This housing holds the motor of a robot's wrist joint. The datum is the back face of a 70 mm reducer; sizes run backwards from it. The housing is clamped between reducer and aluminium link by eight M3 screws on a 64 mm circle, with a 4 mm dowel on that circle midway between two of them, and passes 30 N m at peak. Behind its seat the link has a 56 mm bore. Inside go a bearing plate 53 mm across (0 to 3 mm), a bonded stator 50 mm across (5 to 21 mm), and a ball bearing 26 mm across and 5 mm wide (24 to 29 mm) with a 1 mm wave washer behind it. A brake is held on the back by three M3 screws on a 42 mm circle, and the leads leave between two, 22 mm off axis. The motor runs warm. 400 a year.

Everything inside must share one axis, so I make the housing a single cup, turned from bar. The material is C45. In aluminium, a 40 K rise would open the 26 mm bearing seat by about 0.01 mm more than the steel ring grows, and the bearing could creep.

The bores step down from the front: 53 mm for the plate, 50.04 mm for the stator with its film of adhesive, then a ledge 1.5 mm wide on which the stator rests. The bearing seat is 6 mm deep, for bearing and washer, and ends in a 1.5 mm lip that backs the washer.

The can is 55.97 mm across, which pilots it in the link and leaves a 3 mm wall round the stator. A 4 mm flange takes the clamping. For 30 N m at a friction of 0.12, each screw must hold about 1 kN, which is light for M3.

The back wall is 7.5 mm thick and tapped right through. A 5 mm hole lets the leads out. Nickel plating keeps off rust.

The model, in CadQuery:

```python
"""Small motor housing."""

import math
import cadquery as cq

LEAD_IN = 0.5
PILOT_PLAY = 0.03
GLUE_GAP = 0.04


def polar(radius, angle):
    return (radius * math.cos(math.radians(angle)), radius * math.sin(math.radians(angle)))


def circle_of(pcd, count, start=0):
    return [polar(pcd / 2, start + 360 * k / count) for k in range(count)]


d, pcd, screws = 70, 64, 8
flange, can_d, can_floor, can_back = 4, 56, -24, -31.5
plate_d, plate_t = 53, 3
stator_d, stator_end = 50, -21
bearing_d, bearing_t, lip_d = 26, 5, 23

DOWEL_D = 4
BOARD_SPOTS = circle_of(42, 3)
MOTOR_SIDE = 60
LEAD_R = 22
LEAD_HOLE = 5
spots = circle_of(pcd, screws)
dowel = [polar(pcd / 2, 180 / screws)]

can, rim, plate, stator, seat = (can_d - PILOT_PLAY) / 2, d / 2, plate_d / 2, (stator_d + GLUE_GAP) / 2, bearing_d / 2
spring = can_floor - bearing_t - 1
wall = can_floor - can_back
motor_housing_profile = [
    (lip_d / 2, can_back), (can - LEAD_IN, can_back), (can, can_back + LEAD_IN), (can, -flange),
    (rim - LEAD_IN, -flange), (rim, 1 - flange), (rim, 0),
    (plate, 0), (plate, -plate_t), (stator + 0.3, -plate_t), (stator, -plate_t - 0.3),
    (stator, stator_end), (stator - 1.5, stator_end), (stator - 1.5, can_floor),
    (seat + LEAD_IN, can_floor), (seat, can_floor - LEAD_IN), (seat, spring), (lip_d / 2, spring)]

housing = cq.Workplane("XZ").polyline(motor_housing_profile).close().revolve(360, (0, 0, 0), (0, 1, 0))

# Holes in the flange
housing = (
    housing.copyWorkplane(cq.Workplane("XY"))
    .pushPoints(spots).circle(3.4 / 2).cutBlind(-flange)
    .copyWorkplane(cq.Workplane("XY"))
    .pushPoints(dowel).circle((DOWEL_D + 0.3) / 2).cutBlind(-flange)
)

# Tapped holes in the back wall
housing = (
    housing.copyWorkplane(cq.Workplane("XY", origin=(0, 0, can_back)))
    .pushPoints(BOARD_SPOTS).circle(3 / 2).cutBlind(wall)
)

# The lead hole's drill point runs into the step under the stator
deep = wall + 0.5
lead_drill = (
    cq.Workplane("XZ")
    .polyline([(0, 0), (LEAD_HOLE / 2, 0), (LEAD_HOLE / 2, deep), (0, deep + 0.3 * LEAD_HOLE)]).close()
    .revolve(360, (0, 0, 0), (0, 1, 0))
    .translate((*polar(LEAD_R, MOTOR_SIDE), can_back))
)

result = housing.cut(lead_drill)
```
